Enclose the live parts of this feeder magnet against oil, coolant and chips. Z = 0 is the pole face; X and Y are centred on it.

- Steel core: 95.25 × 50.8 mm, to Z = 63.5. Its poles stay bare and are ground after enclosure.
- Steel plate of the same outline: Z = 63.5 to 76.2. Its back must seat on a flat bracket 50 mm wide in Y. The bracket's bolts enter two 3/8-16 holes through the plate at X = ±31.75, Y = 0, with 11 mm reliefs under them in the core; these are plugged for the pour and must stay free of resin.
- Coil: 59.5 × 78.2 mm, Z = 2.6 to 47.6.
- Earth screw on the plate's side: reaches Y = −29.8 near X = −31.
- Coil leads reach Y = −38.7 and Z = 63.3.
- Cord: 10 mm, leaving along Z at Y = −34.5. A 12 mm ring on it, Z = 61 to 65, must hold 156 N. A cable tie holds this ring to a post on the coil's bobbin; the tie reaches Y = −41.5 and the post Z = 66.6.
- At least 2 mm of solid insulation outside live parts.
- Space: 115 mm in X, 100 mm in Y.
- Heat: 23 W, continuous, in 40 °C air.
- 2,000 a year, with cheap tooling.

Epoxy poured round the wired magnet fills the gaps, conducts heat outward and needs no separate shell. Vacuum draws it into the narrow spaces round the coil.

The outline follows what it covers: 101.6 mm long, 62 mm across beside the outer legs, and 87 mm over two bulges at the coil ends. This saves resin compared with a plain block. The thinnest outside cover on the coil is 2.2 mm, at the pole side.

The mould splits at X = 0, so the long faces have 0.6° of draft each way and the split leaves a fine ridge. Corners are rounded to 5 mm, and 8 mm coves join the bulges to the shoulders.

Apart from that ridge, resin starts at Z = 0.4, leaving the poles proud for grinding. It ends at Z = 74, so the plate stands 2.2 mm clear for the bracket. The open pouring surface settles 0.6 mm below its rim, leaving 8.4 mm over the cord's ring. One end wall has a shallow ring for the type marking.

The part in build123d (millimetres):

```python
"""Resin body."""

from math import radians, tan
from build123d import *

INCH = 25.4
LEG = 1.25 * INCH
WINDOW_W, WINDOW_L = LEG / 2, 1.5 * LEG
CORE_W, CORE_L = 3 * LEG, 2 * LEG
STACK = 2 * INCH
RELIEF_D, RELIEF_DEPTH, DRILL_POINT = 11, 3.5, 118  # room in the yoke for the tips of the bracket's bolts
PLATE_T = INCH / 2
BOLT_SPAN = 2.5 * INCH
EARTH_X = -31
EARTH_Z = 4.3
EARTH_D = 4
EARTH_L = 8
HEAD_D = 8
HEAD_H = 3.1
WASHER_T = 0.5
LUG_T = 0.8
BOBBIN_L, BOBBIN_WALL, BOBBIN_DRAFT = 45, 1.2, 0.6
LEG_PLAY, STACK_PLAY = 0.25, 0.5  # a side; the stack's height varies by a sheet
BORE_W, BORE_H = LEG + 2 * LEG_PLAY, STACK + 2 * STACK_PLAY
TUBE_Y = -BORE_H / 2 - BOBBIN_WALL
FLANGE_T, ROOT_R = 1.6, 0.4
SLOT_W, LEAD_X = 3, 10  # lead slots in the rear flange, down to the first layer
BUILD = 11.6  # the layers at 1.32 over their enamel, and a tenth for their bulge
WRAP_T = 0.4  # two layers of glass cloth tape
WINDING_L = BOBBIN_L - 2 * FLANGE_T
FLANGE_H = BUILD + WRAP_T  # the flanges stand above the bulged layers, and leave 2 mm for resin beside the outer legs
FENCE_W, FENCE_H, FENCE_T = 56, 8, 0.9
POST_T, SADDLE_H, SADDLE_GAP = 1.6, 5, 4.8  # the cord's anchor lies between the saddles
BODY_W, BODY_H, BODY_L = 4 * INCH, 87, 74
SHOULDER_H, BULGE_W, BULGE_SLOPE = 62, 61.5, 8
CORNER_R, COVE_R, EDGE_R = 5, 8, 0.6
BODY_DRAFT = 0.6  # each way from the mould's seam at X = 0
SEAM_W, SEAM_H = 0.4, 0.15  # the fine ridge that this seam leaves
POLE_PROUD = 0.4
FIELD_D, FIELD_Z, FIELD_LINE, FIELD_DEPTH = 40, 42.5, 0.6, 0.3  # fine ring round the type field in one end wall
RIM_W, SINK = 3, 0.6  # the pouring surface's meniscus, as a flat step under its rim
PIT_D, PIT_Y = 3.5, 28.5  # small pit in that surface, across the plate from the cord
CORD_D = 10
CORD_Y = -34.5
ANCHOR_D, ANCHOR_BORE, ANCHOR_L, ANCHOR_Z = 12, 8.8, 4, 63  # ring as crimped into the jacket
POST_Y = CORD_Y + ANCHOR_D / 2
TIE_W, TIE_T, TIE_HEAD = 2.5, 1, 4  # cable tie round the ring and the post
JACKET_Z = 57.5  # the jacket ends as deep in the casting as the bend of its cores allows
PLATE_AT = Location((0, 0, CORE_L))
COIL_AT = Location((0, 0, WINDOW_L - BOBBIN_L / 2))
ANCHOR_AT = Location((0, CORD_Y, ANCHOR_Z))
EARTH_SEAT = Location((EARTH_X, -STACK / 2, EARTH_Z), (90, 0, 0))
WASHER_AT = PLATE_AT * EARTH_SEAT
LUG_AT = WASHER_AT * Location((0, 0, WASHER_T))
SCREW_AT = LUG_AT * Location((0, 0, LUG_T))
ABOVE = (Align.CENTER, Align.CENTER, Align.MIN)
BELOW = (Align.CENTER, Align.CENTER, Align.MAX)


def rise(run, angle):
    return run * tan(radians(angle))


def make_core():
    with BuildPart() as core:
        with BuildSketch(Plane.XZ):
            Rectangle(CORE_W, CORE_L, align=(Align.CENTER, Align.MIN))
            with GridLocations(LEG + WINDOW_W, 0, 2, 1):
                Rectangle(WINDOW_W, WINDOW_L, align=(Align.CENTER, Align.MIN), mode=Mode.SUBTRACT)
        extrude(amount=STACK / 2, both=True)
        with Locations((0, 0, CORE_L - RELIEF_DEPTH)), GridLocations(BOLT_SPAN, 0, 2, 1):
            Cylinder(RELIEF_D / 2, RELIEF_DEPTH, align=ABOVE, mode=Mode.SUBTRACT)
            Cone(0, RELIEF_D / 2, rise(RELIEF_D / 2, 90 - DRILL_POINT / 2), align=BELOW, mode=Mode.SUBTRACT)
    return core.part


def crowned(width, height, radius):
    """A rounded rectangle whose long sides have draft from the bobbin's parting at Y = 0."""
    x, y = width / 2, height / 2
    crown = x + rise(y, BOBBIN_DRAFT)
    with BuildSketch() as section:
        Polygon((crown, 0), (x, y), (-x, y), (-crown, 0), (-x, -y), (x, -y), align=None)
        fillet(section.vertices().filter_by(lambda corner: abs(corner.Y) > y / 2), radius)
    return section.sketch


def tube_section(build=0):
    """The outside of the bobbin's tube, or of what is wound on it to that build."""
    wall = BOBBIN_WALL + build
    return crowned(BORE_W + 2 * wall, BORE_H + 2 * wall, wall)


def upright(width, height, front, thickness):
    """A wall on the bobbin's rear flange, with its face at Y = front and draft on its back."""
    foot, top, back = BOBBIN_L / 2, BOBBIN_L / 2 + height, front + thickness
    with BuildPart() as wall:
        with BuildSketch(Plane.YZ):
            Polygon((front, foot), (back, foot), (back - rise(height, BOBBIN_DRAFT), top), (front, top), align=None)
        extrude(amount=width / 2, both=True)
    return wall.part


def make_bobbin():
    flange = tube_section(FLANGE_H)
    end, rim = BOBBIN_L / 2, FLANGE_H - TUBE_Y
    seat = ANCHOR_Z - WINDOW_L
    under_rim = WINDING_L / 2 + rise(rim, BOBBIN_DRAFT)
    with BuildPart() as bobbin:
        extrude(flange, amount=end)
        with BuildSketch(Plane.YZ):
            Polygon((-rim, 0), (rim, 0), (rim, under_rim), (0, WINDING_L / 2), (-rim, under_rim), align=None)
        extrude(amount=rim, both=True, mode=Mode.SUBTRACT)
        extrude(tube_section(), amount=end)
        fillet(bobbin.edges().filter_by(lambda edge: edge.center().Z > end - 2 * FLANGE_T and edge.is_interior), ROOT_R)
        with BuildSketch():
            RectangleRounded(BORE_W, BORE_H, ROOT_R)
        extrude(amount=end, taper=-BOBBIN_DRAFT, mode=Mode.SUBTRACT)
        mirror(about=Plane.XY)
        with BuildSketch(Plane.XZ.offset(-TUBE_Y)), Locations((0, end)):  # the slots, and draft on the flange before the fence
            Rectangle(2 * rim, FLANGE_T, align=(Align.CENTER, Align.MIN))
            with GridLocations(2 * LEAD_X, 0, 2, 1):
                Rectangle(SLOT_W, FLANGE_T + ROOT_R, align=(Align.CENTER, Align.MAX))
        extrude(amount=rim, taper=-BOBBIN_DRAFT, mode=Mode.SUBTRACT)
        add(upright(FENCE_W, FENCE_H, TUBE_Y, FENCE_T))
        add(upright(ANCHOR_D, seat + SADDLE_GAP / 2 + BOBBIN_WALL, POST_Y, POST_T))
        with BuildSketch(Plane.XZ.offset(-POST_Y)):
            with Locations((0, end + seat)), GridLocations(0, SADDLE_GAP + BOBBIN_WALL, 1, 2):
                Rectangle(ANCHOR_D, BOBBIN_WALL)
        extrude(amount=SADDLE_H, taper=BOBBIN_DRAFT)
        with Locations((0, CORD_Y, end)):
            Cylinder(CORD_D / 2, BOBBIN_L, align=ABOVE, mode=Mode.SUBTRACT)
        on_post = bobbin.edges().filter_by(Axis.X).filter_by_position(Axis.Y, POST_Y - ROOT_R, POST_Y + ROOT_R)
        fillet(on_post.filter_by(lambda edge: edge.is_interior), ROOT_R)
    return bobbin.part


def make_earth_screw():
    with BuildPart() as screw:
        Cylinder(HEAD_D / 2, HEAD_H, align=ABOVE)
        fillet(screw.edges().sort_by(Axis.Z)[-1], HEAD_H / 2)
        Cylinder(EARTH_D / 2, EARTH_L, align=BELOW)
    return screw.part


def make_cord_anchor():
    with BuildPart() as ring:
        Cylinder(ANCHOR_D / 2, ANCHOR_L)
        Hole(ANCHOR_BORE / 2)
    return ring.part


def make_cable_tie():
    post_back = ANCHOR_D / 2 + POST_T - rise(ANCHOR_Z + TIE_W / 2 - WINDOW_L, BOBBIN_DRAFT)
    with BuildPart() as tie:
        with BuildSketch():
            Circle(ANCHOR_D / 2 + TIE_T)
            Rectangle(ANCHOR_D + 2 * TIE_T, post_back + TIE_T, align=(Align.CENTER, Align.MIN))
            offset(amount=-TIE_T, mode=Mode.SUBTRACT)
        extrude(amount=TIE_W / 2, both=True)
        with Locations(((ANCHOR_D + TIE_HEAD) / 2, 0)):
            Box(TIE_HEAD, TIE_HEAD, TIE_HEAD)
    return tie.part


def cast_in():
    """What stands in the mould, each unit as the resin meets it."""
    with BuildPart() as coil:  # with the glue in its bore and behind its fence; the winding lies open at the lead slots
        extrude(tube_section(FLANGE_H), amount=BOBBIN_L / 2, both=True)
        with Locations((0, TUBE_Y, WINDING_L / 2)), GridLocations(2 * LEAD_X, 0, 2, 1):
            Box(SLOT_W, FLANGE_H, FLANGE_T, align=(Align.CENTER, Align.MAX, Align.MIN), mode=Mode.SUBTRACT)
        add(upright(FENCE_W, FENCE_H, TUBE_Y, 2 * BOBBIN_WALL))
        add(make_bobbin())
    with BuildPart() as plate:
        Box(CORE_W, STACK, PLATE_T, align=ABOVE)
        with GridLocations(BOLT_SPAN, 0, 2, 1):  # the plugged reliefs
            Cylinder(RELIEF_D / 2, 2 * RELIEF_DEPTH, align=BELOW)
    with BuildPart() as earth:
        Cylinder(HEAD_D / 2, LUG_T + WASHER_T, align=BELOW)
        add(make_earth_screw())
    with BuildPart() as cord:
        with Locations((0, CORD_Y, JACKET_Z)):
            Cylinder(CORD_D / 2, CORE_L + PLATE_T - JACKET_Z, align=ABOVE)
        with Locations(ANCHOR_AT):
            add([make_cord_anchor(), make_cable_tie()])
            # The resin in the crevices round the saddles is not drawn
            Box(ANCHOR_D, -CORD_Y - STACK / 2, SADDLE_GAP + 2 * BOBBIN_WALL, align=(Align.CENTER, Align.MIN, Align.CENTER))
    return {"core": make_core(), "plate": PLATE_AT * plate.part, "coil": COIL_AT * coil.part,
            "earth": SCREW_AT * earth.part, "cord": cord.part}


def body_outline():
    """A shoulder beside each outer leg, and a bulge over each end of the winding."""
    top, shoulder = BODY_H / 2, SHOULDER_H / 2
    foot = BULGE_W / 2 + rise(top - shoulder, BULGE_SLOPE)
    corners = [(BODY_W / 2, shoulder - rise(BODY_W / 2 - foot, BODY_DRAFT)), (foot, shoulder),
               (BULGE_W / 2, top - rise(BULGE_W / 2, BODY_DRAFT))]
    with BuildSketch() as outline:
        Polygon((0, 0), (BODY_W / 2, 0), *corners, (0, top), align=None)
        for corner, radius in zip(corners, (CORNER_R, COVE_R, CORNER_R)):
            fillet(outline.vertices().sort_by_distance(corner)[0], radius)
        mirror(about=Plane.YZ)
        mirror(about=Plane.XZ)
    return outline.sketch


with BuildPart() as body:
    with BuildSketch(Plane.XY.offset(POLE_PROUD)):
        add(body_outline())
    extrude(amount=BODY_L - POLE_PROUD)
    fillet(body.faces().filter_by(Axis.Z).edges(), EDGE_R)
    with BuildSketch(Plane.YZ), Locations((0, BODY_L - SINK)):
        Rectangle(BODY_H + 2 * SEAM_H, BODY_L - SINK - POLE_PROUD + SEAM_H, align=(Align.CENTER, Align.MAX))
        fillet(vertices().group_by(Axis.Y)[0], EDGE_R + SEAM_H)
    extrude(amount=SEAM_W / 2, both=True)
    with BuildSketch(Plane.XY.offset(BODY_L)):
        add(body_outline())
        offset(amount=-RIM_W)
        Rectangle(BODY_W, STACK, mode=Mode.SUBTRACT)
    extrude(amount=-SINK, mode=Mode.SUBTRACT)
    with Locations((0, PIT_Y, BODY_L - SINK)):
        Sphere(PIT_D / 2, mode=Mode.SUBTRACT)
    with BuildSketch(Plane.YZ.offset(BODY_W / 2)), Locations((0, FIELD_Z)):
        Circle(FIELD_D / 2)
        Circle(FIELD_D / 2 - FIELD_LINE, mode=Mode.SUBTRACT)
    extrude(amount=-FIELD_DEPTH, mode=Mode.SUBTRACT)
    # The resin also closes round the cores, splices and lug, whose room is not cut out
    for insert in cast_in().values():
        add(insert, mode=Mode.SUBTRACT)

result = body.part
```
